On the left of a push mower, seen from its front, an arm outside the side plate holds one end of the rear roller and sets the height of cut. From the pivot's centre and the plate's outer face, the roller's axis is 88 mm to the rear and must swing from 4° to 52° below horizontal, with five equally spaced positions, moved by hand and locked by a knob with a 15 mm foot on an M6 stud, fixed in the plate at 64 mm and 6° above horizontal, which projects 16 mm. The knob's wings, 34 mm across, start 6 mm above the underside of its foot. The arm must also clear a screw head on the plate's outer face, 9.5 mm across and 2.75 mm high, 30 mm behind the pivot and 15 mm above it. The pivot is a 10 mm shoulder, 7 mm long under a 14 mm head; the roller's 10 mm rod ends level with the plate's outer face, tapped M5, and its first roller starts 6 mm inward. Up to 150 N acts at the roller, in wet grass, and 50,000 are needed yearly.

The arm needs a bearing, a curved slot, five recesses and a finger grip, which one moulding gives without further work. PA6-GF30 is stiff enough at 4 mm thick.

A 6.6 mm slot on a 64 mm radius lets the arm swing 48° past the stud. Five recesses, 15.4 mm across and 1 mm deep, lie 12° apart along it. The knob's foot drops in, so an edge and not friction holds the height against 150 x 88/64 = 206 N. The recesses run into each other, which leaves about 7 mm of edge: 206/(7 x 1) = 29 MPa, to be tested.

At the pivot a boss thickens the arm to 6.6 mm, leaving 0.4 mm under the head so that it turns freely. At the roller a socket reaches 4.8 mm inward round the rod, and a counterbore leaves a 2 mm floor for an M5 screw.

The 41 x 22 mm finger grip has a 4 mm rim, so it can be pushed without slipping.

CAD program (FreeCAD, mm):

```python
"""Left bracket."""

import math

import FreeCAD as App
import Part
from FreeCAD import Vector


def polar(r, angle):
    return Vector(r * math.cos(math.radians(angle)), r * math.sin(math.radians(angle)), 0)


WALL = 2.5
PIVOT_D = 10
PIVOT_L = 7
SCREW_HOLE = 5.5
ROD_D = 10
ROLLER_ARM, ARM_DROP, SWING, SEATS = 88, 4, 48, 5
ROLLER = polar(ROLLER_ARM, -ARM_DROP)
LOCK_R, LOCK_ANGLE, LOCK_SLOT, SEAT_DEEP = 64, 6, 6.6, 1
BRACKET_T, BRACKET_W, SOCKET_D, SOCKET_L, SOCKET_FLOOR = 4, 22, 16, 4.8, 2
TIP, TIP_SIZE, TIP_RIM, TIP_RIM_L = Vector(45, 55, 0), (41, 22), 4, 11  # the finger grip by which the bracket is swung
TIP_R = 5
KNOB_HUB = 15
UP = Vector(0, 0, 1)
DOWN = Vector(0, 0, -1)


def prism(curves, height):
    wire = Part.Wire([c.toShape() for c in curves])
    return Part.Face(wire).extrude(UP * height)


def arc_slot(start, end, width, height):
    """A round-ended slot along the lock's arc, from angle start to angle end."""
    h = width / 2
    middle = (start + end) / 2
    first = polar(LOCK_R - h, start)
    second = polar(LOCK_R + h, start)
    third = polar(LOCK_R + h, end)
    fourth = polar(LOCK_R - h, end)
    return prism(
        [
            Part.Arc(first, polar(LOCK_R, start) + polar(h, start - 90), second),
            Part.Arc(second, polar(LOCK_R + h, middle), third),
            Part.Arc(third, polar(LOCK_R, end) + polar(h, end + 90), fourth),
            Part.Arc(fourth, polar(LOCK_R - h, middle), first),
        ],
        height,
    )


def make_rim():
    x, y = TIP_SIZE[0] / 2, TIP_SIZE[1] / 2
    low = y - TIP_RIM_L
    bend = y - TIP_R
    draft = TIP_RIM * math.tan(math.radians(2))

    # the rim's section, where the left leg meets the corner
    section = Part.Face(
        Part.makePolygon(
            [
                Vector(-x, bend, 0),
                Vector(-x + WALL, bend, 0),
                Vector(-x + WALL - draft, bend, TIP_RIM),
                Vector(-x + draft, bend, TIP_RIM),
                Vector(-x, bend, 0),
            ]
        )
    )
    center = Vector(-x + TIP_R, bend, 0)
    leg = section.extrude(Vector(0, low - bend, 0))
    corner = section.revolve(center, DOWN, 90)
    bar = section.rotated(center, UP, -90).extrude(Vector(2 * (x - TIP_R), 0, 0))
    others = [s.mirror(Vector(0, 0, 0), Vector(1, 0, 0)) for s in (leg, corner)]
    rim = bar.multiFuse([leg, corner] + others)

    # the ends of the legs lean in too
    wedge = Part.Face(
        Part.makePolygon(
            [
                Vector(-x, low, 0),
                Vector(-x, low + draft, TIP_RIM),
                Vector(-x, low, TIP_RIM),
                Vector(-x, low, 0),
            ]
        )
    ).extrude(Vector(2 * x, 0, 0))
    return rim.cut(wedge).removeSplitter().translated(TIP + UP * BRACKET_T)


def make_right_bracket():
    side = polar(BRACKET_W / 2, 90 - ARM_DROP)
    end = polar(BRACKET_W / 2, -ARM_DROP)
    bracket = prism(
        [
            Part.LineSegment(side, ROLLER + side),
            Part.Arc(ROLLER + side, ROLLER + end, ROLLER - side),
            Part.LineSegment(ROLLER - side, side * -1),
            Part.Arc(side * -1, end * -1, side),
        ],
        BRACKET_T,
    )
    bracket = bracket.fuse(arc_slot(-ARM_DROP, LOCK_ANGLE + SWING, BRACKET_W + 2, BRACKET_T))
    grip = Part.makeBox(
        TIP_SIZE[0], TIP_SIZE[1], BRACKET_T, TIP - Vector(TIP_SIZE[0] / 2, TIP_SIZE[1] / 2, 0)
    )
    grip = grip.makeFillet(TIP_R, [e for e in grip.Edges if e.BoundBox.ZLength > BRACKET_T / 2])
    bracket = bracket.fuse(grip).removeSplitter()

    for i in range(SEATS):  # seats for the knob's hub
        seat = polar(LOCK_R, LOCK_ANGLE + i * SWING / (SEATS - 1))
        bracket = bracket.cut(
            Part.makeCylinder(KNOB_HUB / 2 + 0.2, SEAT_DEEP, seat + UP * (BRACKET_T - SEAT_DEEP))
        )

    bracket = bracket.fuse(
        Part.makeCylinder(SOCKET_D / 2, PIVOT_L - BRACKET_T - 0.4, Vector(0, 0, BRACKET_T))
    )

    # a rim thickens the grip
    bracket = bracket.fuse(make_rim())

    socket = Part.makeCone(
        SOCKET_D / 2,
        SOCKET_D / 2 - SOCKET_L * math.tan(math.radians(1)),
        SOCKET_L,
        ROLLER,
        DOWN,
    )
    bracket = bracket.fuse(socket)

    bracket = bracket.cut(Part.makeCylinder(PIVOT_D / 2 + 0.1, 10))
    bracket = bracket.cut(arc_slot(LOCK_ANGLE, LOCK_ANGLE + SWING, LOCK_SLOT, 10))
    bracket = bracket.cut(Part.makeCylinder(ROD_D / 2 + 0.1, SOCKET_L, ROLLER, DOWN))
    bracket = bracket.cut(Part.makeCylinder(SCREW_HOLE / 2, BRACKET_T, ROLLER))
    bracket = bracket.cut(
        Part.makeCylinder(11 / 2, BRACKET_T - SOCKET_FLOOR, ROLLER + UP * SOCKET_FLOOR)
    )
    return bracket.removeSplitter()


result = make_right_bracket().mirror(Vector(0, 0, 0), UP)
Part.show(result)
```
